Two lithium pouch cells stand in an open-mouthed plastic cradle, with a circuit board across the mouth. This part separates them. Datum: centre of the mouth's plane, z away from the cells.

- The cradle's rim measures 26.8 mm in x by 38.2 mm in y. The cells end 2 mm below it.
- Outside the rim, at x = ±14.8, stand two 5 mm posts with pilot holes for 1.6 x 10 thread-forming screws. They need at least 4 mm of bite.
- The board is 40 (x) by 34 (y) by 1.2 mm, with 2.2 mm holes at x = ±14.8.
- Its solder tails point at the cells and are trimmed to 2.5 mm. They must touch nothing.
- Plugs, most of them along the board's long edges, are pushed in by finger. The board must not bend.
- The cells' leads leave under the guard through notches in the rim, 7.6 mm wide and 2.4 mm deep, at x = ±5.2, and pass outside y = 20.
- It must insulate.
- 200 a year.

The part has to be a lid, an insulator and a stand for the board at once, so I make it in one piece. At 200 a year a mould doesn't pay, and PA12 printed from powder insulates and needs no supports.

A 1.2 mm plate covers the whole rim, 26.8 by 38.2. Two 5 mm posts at x = ±14.8 continue the cradle's own posts and rise 3 mm above the plate, which leaves 0.5 mm beyond the solder tails. Their 2.2 mm holes let the screws pass freely, so the same two screws clamp board and guard. Of each screw's 10 mm, 1.2 goes through the board and 4.2 through the guard, which leaves 4.6 in the cradle.

Posts alone would let the board bend under a plug. Two ledges, 1.2 mm thick and as high as the posts, therefore run under the middle 26.8 mm of its long edges, with their outer faces at y = ±17, flush with the board.

CAD program (build123d, mm):

```python
"""Cell guard. Shuts the cradle's bays, and keeps the cells from the solder tails of the power board, which stands on its two posts and two ledges."""

from build123d import *

PASS = {1.6: 1.8, 2: 2.2, 2.5: 2.7, 3: 3.4}  # clearance holes
CELL = (52, 10, 34)
CRADLE_WALL = 1.6
CELL_SWELL = 1
GUARD_T = 1.2
POWER_BOARD, POWER_GAP, POWER_SCREW, POWER_POST_D = (40, 34), 3, 14.8, 5  # the board, the gap under it, its screws' distance from the middle, and the posts' diameter


def block(x0, x1, y0, y1, z0, z1, mode=Mode.ADD, at=Location()):
    with Locations(at * Pos((x0 + x1) / 2, (y0 + y1) / 2, (z0 + z1) / 2)):
        Box(abs(x1 - x0), abs(y1 - y0), abs(z1 - z0), mode=mode)


def pad(length, width, radius, z0, z1, mode=Mode.ADD, at=Location()):
    """A rounded rectangle about the z axis of at."""
    with BuildSketch(Plane(at).offset(z0)) as sketch:
        RectangleRounded(length, width, radius)
    extrude(sketch.sketch, amount=z1 - z0, mode=mode)


def rod(start, along, d, length, mode=Mode.ADD):
    with Locations(Plane(start, z_dir=along)):
        Cylinder(d / 2, length, align=(Align.CENTER, Align.CENTER, Align.MIN), mode=mode)


def hole(mouth, along, d, depth, sink=0.0):
    """A hole from its mouth, with a 90 degree countersink of diameter sink."""
    rod(mouth, along, d, depth, Mode.SUBTRACT)
    if sink:
        with Locations(Plane(mouth, z_dir=along)):
            Cone(sink / 2, d / 4, sink / 2 - d / 4, align=(Align.CENTER, Align.CENTER, Align.MIN), mode=Mode.SUBTRACT)


CRADLE_HALF = 1.5 * CRADLE_WALL + CELL[1] + CELL_SWELL
CRADLE_H = CELL[2] / 2 + 0.5 + CRADLE_WALL

with BuildPart() as guard:
    pad(2 * CRADLE_HALF, 2 * CRADLE_H, 2, 0, GUARD_T)
    for side in (1, -1):
        post = (side * POWER_SCREW, 0, 0), (0, 0, 1)
        rod(*post, POWER_POST_D, GUARD_T + POWER_GAP)
        hole(*post, PASS[2], GUARD_T + POWER_GAP)
        ledge = side * (POWER_BOARD[1] - GUARD_T) / 2
        block(-CRADLE_HALF, CRADLE_HALF, ledge - GUARD_T / 2, ledge + GUARD_T / 2, 0, GUARD_T + POWER_GAP)

result = guard.part
```
